Where the stem of a small vacuum valve leaves its body, this part closes the seal's chamber and steadies the stem against the user's hand. Depths count from the body's flat top.

- Body: thread M10 × 0.75 to 5.8 deep, then 9.2 bore to 7 deep, then 7.3 bore with a 60° lead-in that ends 7.95 deep.
- Seal: O-ring 5 × 1.5 on a PTFE washer whose top is 10 deep. The ring needs 2 of height, always the same.
- Stem: 4.95 mm, turning 90° each way, unlubricated.
- Lever: its underside sweeps 3.5 above the body's top; 11 N on its grip acts about 12 above that top.
- Dry gas or vacuum, 1 bar at most, with no oil left on the part.
- One per machine, 300 a year.

The O-ring needs exactly 2 of height, so the gland stops on its own hexagon and not on the ring: 8 mm below the hexagon puts the tip 8 deep, 2 above the washer.

C360 brass is turned from 12 mm hexagon bar and runs well dry against a steel stem. Thread, shoulder and bore are cut in one chucking, so the stem stands true to the seal. The bore is reamed to 5.0, giving 0.05 of play, and runs the full 11 of the part. That length takes the lever's side load.

The nose is 7.2 across and just enters the 7.3 bore past the lead-in, so the ring can't creep up round it. The thread covers 3.1, about four turns, ample for the few newtons that 1 bar puts on the seal. A relief of 1.5 under the head lets it seat. The head is 3 high and clears the lever by 0.5.

The model, in CadQuery:

```python
"""Gland. Guides the stem and closes the O-ring's room. It is screwed home on its hexagon. Its tip is z = 0, and the body's top lies at z = 8."""

import cadquery as cq
from math import cos, radians, tan

RELIEF = 1.5
BUSH_D = 10
BUSH_ROOT = 8.9
STEM_D = 5
BOX_D = 7.3
GLAND_L, GLAND_NOSE_D, GLAND_NOSE, GLAND_AF, GLAND_HEX = 8, BOX_D - 0.1, 3.4, 12, 3


def turned(*corners):
    """A round piece from half its section, as (r, z)."""
    return cq.Workplane("XZ").polyline(corners).close().revolve(360, (0, 0), (0, 1))


def hexagon(af, z0, z1, bevel=30):
    """A length of hexagon bar with its corners chamfered."""
    r, drop = af * 0.59, af * 0.11 * tan(radians(bevel))
    bar = cq.Workplane("XY", origin=(0, 0, z0)).polygon(6, af / cos(radians(30))).extrude(z1 - z0)
    return bar.intersect(
        turned((0, z0), (af * 0.48, z0), (r, z0 + drop), (r, z1 - drop), (af * 0.48, z1), (0, z1))
    )


bore = STEM_D

r, root, nose = BUSH_D / 2, BUSH_ROOT / 2, GLAND_NOSE_D / 2
gland = (
    turned(
        (0, 0),
        (nose, 0),
        (nose, GLAND_NOSE - r + nose),
        (r, GLAND_NOSE),
        (r, GLAND_L - RELIEF),
        (root, GLAND_L - RELIEF),
        (root, GLAND_L),
        (0, GLAND_L),
    )
    .union(hexagon(GLAND_AF, GLAND_L, GLAND_L + GLAND_HEX))
    .cut(cq.Workplane("XY").circle(bore / 2).extrude(GLAND_L + GLAND_HEX))
)

result = gland
```
